A small air-operated valve needs a top cover that holds its closing spring, admits pilot air and stops the piston. Heights are from the flange it is tightened on.

- Flange: 28.6 mm across. Above it: male M26 × 0.75 from 1.2 to 5.0 mm.
- A loose cylinder cup, 25.1 mm outside, has its rim at 14.6 mm. It must stay down, with air free to pass round and over it to atmosphere.
- Piston: 10 mm hub ending at 18.6 mm, to be stopped after 0.4 mm. Its 5.9 mm feed boss reaches 24.0 mm and has a 1.5 mm O-ring on a 3.5 mm root at 21.8 mm.
- Spring: 10.5 mm inside, 15.5 mm outside, standing at 13.2 mm; fitted length 15.6 mm.
- Pilot fitting: M5 from above, sealed by a washer.
- Upward load: 440 N at 5.5 bar.
- Room: 29 mm wide, 40 mm high.
- 3,000 a year.

I turn the cap from 6061-T6 bar to 28.6 mm, flush with the flange, then polish and anodise it blue. It is 30.6 mm high.

The spring's length puts the roof at 28.8 mm, and 1.8 mm of metal remains above. From the roof hangs a 10 mm boss with three jobs. It centres the spring, its end at 19.0 mm stops the piston after 0.4 mm, and its 6 mm bore receives the feed boss with a 17% squeeze on the O-ring. A funnel leads the ring in. The M5 port opens into this bore from a flat top.

Round the boss the spring room is 22.4 mm across, which leaves a ring 6.2 mm wide for a milling cutter. Below it the bore steps out to 26.2 mm. That shoulder lies 0.15 mm above the cup's rim, so the cup stays down but air can pass.

The skirt wall is 1.2 mm thick, and one 1.5 mm hole through it vents both rooms.

CAD program (build123d, mm):

```python
"""Actuator cap."""

from math import radians, tan
from build123d import *

EDGE = 0.2
STROKE = 0.4  # the piston's travel up to its stop
BODY_H = 21.1
LEDGE_Z = 11.4
FOILS = 2
FOIL_T = 0.08
RING_H = 3
RING_AT = LEDGE_Z + FOILS * FOIL_T
GROOVE_W = 2
LAND = 0.8
DISC_T = GROOVE_W + 2 * LAND
JOINT_GAP, NECK_L, FLANGE_T, CAP_D = 0.8, 10.6, 2.3, 28.6
LOWER_BORE_L = 5.4
ROD_BORE = 6
CAP_THREAD_D = 26
CAP_THREAD_L = 5
BASE_AT = RING_AT + RING_H
NECK_Z = BODY_H + JOINT_GAP - BASE_AT
FLANGE_Z = NECK_Z + NECK_L
FLOOR_Z = FLANGE_Z + FLANGE_T
BASE_H = FLOOR_Z + LOWER_BORE_L
DIVIDER_H = 9.2
DIVIDER_AT = BASE_AT + BASE_H
AIR_GAP = 0.6
HUB_D = 10
HUB_L = 5.4
UPPER_AT = DIVIDER_AT + DISC_T + AIR_GAP
CAP_H = 30.6
CAP_R = 3
VENT_D = 1.5
VENT_Z = 10
PILOT_D = 5
PILOT_L = 5.5
SKIRT_D, SPRING_ROOM_D, ROOF_Z, FEED_MOUTH_D = CAP_THREAD_D + 0.2, 22.4, CAP_H - 1.8, 7
SKIRT_L = LOWER_BORE_L + DIVIDER_H + 0.15  # its shoulder keeps the loose cup (DIVIDER) down, and leaves a gap for air
CAP_AT = BASE_AT + FLOOR_Z
STOP_Z = UPPER_AT + DISC_T + HUB_L + STROKE - CAP_AT


def band(d, low, high, first=EDGE, last=EDGE):
    """One diameter with a chamfer at each end, as (diameter, z); negative chamfers open a bore."""
    return [(d - 2 * first, low)] * bool(first) + [(d, low + abs(first)), (d, high - abs(last))] + [(d - 2 * last, high)] * bool(last)


CAP_OUTSIDE = band(CAP_D, 0, CAP_H, EDGE, 0)
VENT = (VENT_D, 2, (0, CAP_D / 2, VENT_Z), (0, -1, 0))
UP = (Align.CENTER, Align.CENTER, Align.MIN)


def turned(outside, inside=None, mode=Mode.ADD):
    """Revolves the half section between two outlines; without an inner one it is solid."""
    inside = inside or [(0, outside[0][1]), (0, outside[-1][1])]
    with BuildSketch(Plane.XZ) as section:
        Polygon(*[(d / 2, z) for d, z in outside + inside[::-1]], align=None)
    revolve(section.sketch, Axis.Z, mode=mode)


def drilled(d, depth, at, along):
    """Cuts a hole with the drill's 118 degree point."""
    with Locations(Plane(at, z_dir=along)):
        Cylinder(d / 2, depth, align=UP, mode=Mode.SUBTRACT)
        with Locations((0, 0, depth)):
            Cone(d / 2, 0, 0.3 * d, align=UP, mode=Mode.SUBTRACT)


def funnel(d, at, along):
    """Cuts a 60 degree countersink that leads an O-ring into its bore."""
    with Locations(Plane(at, z_dir=along)):
        Cone(d / 2, 0, d / 2 / tan(radians(30)), align=UP, mode=Mode.SUBTRACT)


with BuildPart() as cap:
    turned(CAP_OUTSIDE)
    fillet(cap.faces().sort_by(Axis.Z)[-1].edges(), CAP_R)
    # Thread, skirt and spring room; skirt and spring room both breathe through the vent
    turned(band(CAP_THREAD_D, 0, CAP_THREAD_L, -EDGE, 0) + band(SKIRT_D, CAP_THREAD_L, SKIRT_L, 0, 0)
           + band(SPRING_ROOM_D, SKIRT_L, ROOF_Z, 0, 0), mode=Mode.SUBTRACT)
    drilled(*VENT)
    # The boss guides the spring, stops the piston and feeds it with air
    turned(band(HUB_D, STOP_Z, ROOF_Z, 0, 0))
    turned(band(ROD_BORE, STOP_Z, CAP_H - PILOT_L, 0, 0) + band(PILOT_D, CAP_H - PILOT_L, CAP_H, 0, 0), mode=Mode.SUBTRACT)
    funnel(FEED_MOUTH_D, (0, 0, STOP_Z), (0, 0, 1))

result = cap.part
```
